- Turning point that supports the free end of a shaft while it is welded.
- The shaft has a 60 degree centre hole, about 10 across at its mouth.
- It turns in two 6002 bearings (15 × 32 × 9), one at each end of a fixed sleeve 70 long and 42 across. The shaft's end stands 35 in front of that sleeve.
- A lock nut, M12 × 1 and 8 thick, holds it from behind; its nose presses on the rear bearing's inner ring.
- Loads: 250 N across the point; 355 N of thrust, 1180 N at most. Up to 9 rpm.
- Spatter and grinding dust arrive from the front.
- Yearly: 60.

Wear at the point and fit in the bearings pull different ways, so only the point is hardened. C45 allows that, and point and shank are ground afterwards.

The point is a 60 degree cone, 12 across at its base and 8 long, with a blunt tip. Behind it a head 36 across and 31 long fills the gap to the sleeve. It is wider than the 32 mm bearing and so shields it. A collar 19 across and 2 high touches the inner ring alone, so the head never rubs.

The 15 mm shank ends 0.5 short of the rear bearing's face, so the nut presses on the ring and not on the shank. No spacer parts the two inner rings, and shoulders in the sleeve hold the outer ones, so the nut's pull goes through the balls. It is tightened only until the play is gone, and then locked. An undercut lets the M12 × 1 thread run out.

Bending is greatest in the front bearing: 250 N × 42 mm / 331 mm³ = 32 MPa, which is low.

The model, in OpenSCAD:

```openscad
// Tail centre. z = 0 is the front of the head, 33 in front of the sleeve; z runs back to the nut.
//
// QUILL_X and CENTRE_X are the places of the sleeve's and the head's front along the machine.

$fn = 96;

LEAD_IN = 0.5;
SHAFT_NUT_T = 8;
QUILL_X = 830;
QUILL_L = 70;
QUILL_BEARING = [15, 32, 9];
CENTRE_X = 797;
CENTRE_D = 36;
CENTRE_L = 31;
POINT_D = 12;
POINT_L = 8;

CENTRE_SHANK_END = QUILL_X + QUILL_L - CENTRE_X - 0.5;
CENTRE_END = CENTRE_SHANK_END + SHAFT_NUT_T + 2;
CENTRE_RELIEF_L = 2;
CENTRE_RELIEF_D = 10.4;
POINT_TIP_R = POINT_D / 2 - POINT_L * tan(30);

// (radius, z) from the M12 x 1 end to the front of the head.
function centre_shank() =
    let (r = QUILL_BEARING[0] / 2, shoulder = QUILL_X - CENTRE_X)
    [
        [5.2, CENTRE_END],
        [6, CENTRE_END - 0.8],
        // thread relief
        [6, CENTRE_SHANK_END + CENTRE_RELIEF_L],
        [CENTRE_RELIEF_D / 2, CENTRE_SHANK_END + CENTRE_RELIEF_L],
        [CENTRE_RELIEF_D / 2, CENTRE_SHANK_END],
        // bearing seat
        [r - LEAD_IN, CENTRE_SHANK_END],
        [r, CENTRE_SHANK_END - LEAD_IN],
        [r, shoulder],
        [r + 2, shoulder],
        // head
        [r + 2, CENTRE_L],
        [CENTRE_D / 2, CENTRE_L],
        [CENTRE_D / 2, 0]
    ];

rotate_extrude()
    polygon(concat(
        [[0, CENTRE_END]],
        centre_shank(),
        [[POINT_D / 2, 0], [POINT_TIP_R, -POINT_L], [0, -POINT_L]]
    ));
```
